In a jack's overload valve, this small part sits between a spring and a 2.5 mm ball, and presses the ball on its seat until the oil reaches 88 MPa. All three lie in a 9 mm bore that ends in a 118 degree drill point. Measured back from the tip of that point, the seated ball's centre is at 1.3 mm and the spring's end at 4.7 mm. The spring is 8.5 mm outside and 5.1 mm inside and pushes with about 215 N. When the valve opens, ball and poppet move back by up to 1 mm, and oil must get past them to a 4 mm outlet centred 5 mm from the tip. The ball has to stay central. It works in clean oil, and 60,000 are needed yearly.

This is a headed pin in all but name, so it is cold-headed from C10C wire and only oiled.

The head is 8 mm across, which leaves 0.5 mm all round for the oil and seats all but the outer 0.25 mm of the spring. It is 2.5 mm thick, so its face lies 2.2 mm from the tip. There the drill point is only 3.6 mm in radius, and a square 4 mm edge would strike it before the ball was seated. A 1.5 mm chamfer cuts the face back to 5 mm across and clears it.

A 0.6 mm deep conical dimple in the face centres the ball. On the other side a stem, 4.4 mm thick and 6 mm long, enters the spring with 0.7 mm of play and keeps the poppet square.

CAD program (OpenSCAD, mm):

```openscad
// Poppet. Its spring seat is z = 0; a dimple in its face centres the ball.

$fn = 96;

BREAK = 0.5; // chamfer of turned and headed edges
DRILL_POINT = 118;
POPPET_D = 8;
POPPET_T = 2.5;
POPPET_STEM_D = 4.4;
POPPET_STEM_L = 6;
POPPET_CHAMFER = 1.5;
DIMPLE = 0.6;

module poppet() {
    rotate_extrude()
        polygon([
            [0, DIMPLE - POPPET_T],
            [DIMPLE * tan(DRILL_POINT / 2), -POPPET_T],
            [POPPET_D / 2 - POPPET_CHAMFER, -POPPET_T],
            [POPPET_D / 2, POPPET_CHAMFER - POPPET_T],
            [POPPET_D / 2, 0],
            [POPPET_STEM_D / 2, 0],
            [POPPET_STEM_D / 2, POPPET_STEM_L - BREAK],
            [POPPET_STEM_D / 2 - BREAK, POPPET_STEM_L],
            [0, POPPET_STEM_L]
        ]);
}

poppet();
```
